A robot charges by backing onto a dock whose two sprung pins press on two contacts at its rear, one above the other.

- Current 5 A at 43.2 V, several dockings a day, for years.
- The pins have rounded tips. The robot may arrive 20 mm off sideways and 5 mm off in height.
- The contacts lie on a nylon block with a face of 78 x 46 mm, their middles 25 mm apart in height. At least 8 mm must stay open between the poles.
- The block has clearance holes for M3 screws, 25 mm either side of the middle. The charging lead's ring terminal sits on one of these screws behind the block.
- Nothing may stand proud where a pin can slide.
- 400 a year.

Copper carries 5 A through a 14 x 3 mm section without noticeable heating, so the docking errors set the outline. A height of 14 mm, less a 0.5 mm chamfer along each edge, gives 6.5 mm of flat either side of the middle for a 5 mm error, and leaves 11 mm between the poles. The 70 mm length puts the screws outside the landing zone. Between their countersinks, 43 mm of plain copper remains, which covers 20 mm to either side.

The 3 mm thickness comes from the screws. Their 6.7 mm countersinks go 1.65 mm deep, so the heads end flush and a straight 1.35 mm of hole is left below them. Both ends are the same, so the contact fits either way round and either screw can take the terminal.

Corners of 5 mm radius leave no sharp points on the outside of the robot. They round only the outline, though, and a square edge round the outer face would be sharp as cut, where hands reach it, so a 0.5 mm chamfer breaks it all round. The blank is cut from sheet, chamfered and countersunk, then nickel plated, because bare copper tarnishes and the pins rub it at each docking.

CAD program (FreeCAD, mm):

```python
"""Dock contact."""

import FreeCAD as App
import Part
from FreeCAD import Vector


def both(*points):
    """Each place and its twin on the other side of x = 0."""
    return [(side * x, y) for x, y in points for side in (1, -1)]


CLEAR = {3: 3.4, 4: 4.5, 6: 6.6, 8: 8.4}  # clearance holes
SINK = {3: 6.7, 4: 9}  # countersinks for ISO 10642
CONTACT = (70, 14, 3)
CONTACT_FIX = 25

w, h, t = CONTACT
p = Part.makeBox(w, h, t, Vector(-w / 2, -h / 2, -t))
p = p.makeFillet(5, [e for e in p.Edges if abs(e.CenterOfMass.z + t / 2) < 0.01])
p = p.makeChamfer(0.5, [e for e in p.Edges if abs(e.CenterOfMass.z) < 0.01])  # no sharp edge round the outer face

down = Vector(0, 0, -1)
for x, y in both((CONTACT_FIX, 0)):
    p = p.cut(Part.makeCylinder(CLEAR[3] / 2, t + 2, Vector(x, y, 1), down))
    # 90 degree countersink: as deep as its radius
    p = p.cut(Part.makeCone(SINK[3] / 2, 0, SINK[3] / 2, Vector(x, y, 0), down))

result = p
Part.show(result)
```
